A short link in a lifting arm has two steel plates joined by a round post. The post is welded into a hole in each plate, which leaves an open recess that would collect dirt beside the operator's hands. This piece closes it.

- The hole is 34.1 mm across in a flat plate 54 mm wide. The post ends 4 mm below the plate's outer face, with a weld of 3 mm throat round its edge inside the recess.
- The post has a central M8 thread, 14 deep. The screw is countersunk, M8 x 20, with a head of 17.9 mm.
- It may stand at most 6 mm above the plate, with no edge to catch a sleeve.
- It carries no working load. Indoors, some oil mist.
- Two links with two ends each: 160 a year.

A plain round disc does this job, so I turn it from free-cutting steel bar, which takes one short chucking and a countersink.

It is 37 mm across, so it rests on the plate by about 1.4 mm all round the hole. It bridges the recess and stays 4 mm clear of the post. It does not surely clear the weld: a 3 mm throat has legs of 4.2 mm, so in a recess 4 mm deep the weld can stand 0.2 mm above the plate and hold the cap off its seat. The weld must be ground flush with the plate before the link is painted. That takes only the tip of the fillet at the hole's wall, not the middle of its sloping face, so the throat stays 3 mm.

The thickness is set by the screw. The countersink for an M8 head is 4.5 mm deep, so 5 mm just holds it flush and stays under the 6 mm limit. Below the cap the screw crosses the 4 mm gap and has 11 mm left for the thread.

A 1 mm chamfer on the outer rim keeps sleeves from catching. The steel is blackened against rust, which is enough indoors.

The part in FreeCAD (millimetres):

```python
"""Post cap."""

import FreeCAD as App
import Part
from FreeCAD import Vector

CLEAR = {3: 3.4, 4: 4.5, 5: 5.5, 6: 6.6, 8: 9, 10: 11, 12: 13.5, 16: 17.5}
SUNK_HEAD = {6: 13.44, 8: 17.92, 12: 26.88, 16: 33.6}  # ISO 10642
POST_CAP_D = 37
PIN_CAP_T = 5
DOWN = Vector(0, 0, -1)


def countersunk(piece, spot, way, d, depth):
    head = Part.makeCone(SUNK_HEAD[d] / 2, CLEAR[d] / 2, (SUNK_HEAD[d] - CLEAR[d]) / 2, spot, way)
    shank = Part.makeCylinder(CLEAR[d] / 2, depth, spot, way)
    return piece.cut(shank).cut(head)


d = POST_CAP_D
t = PIN_CAP_T
screw = 8

piece = Part.makeCylinder(d / 2, t)
piece = piece.makeChamfer(1, [e for e in piece.Edges if e.BoundBox.ZMin > t - 0.01])
piece = countersunk(piece, Vector(0, 0, t), DOWN, screw, t)

result = piece.removeSplitter()
Part.show(result)
```
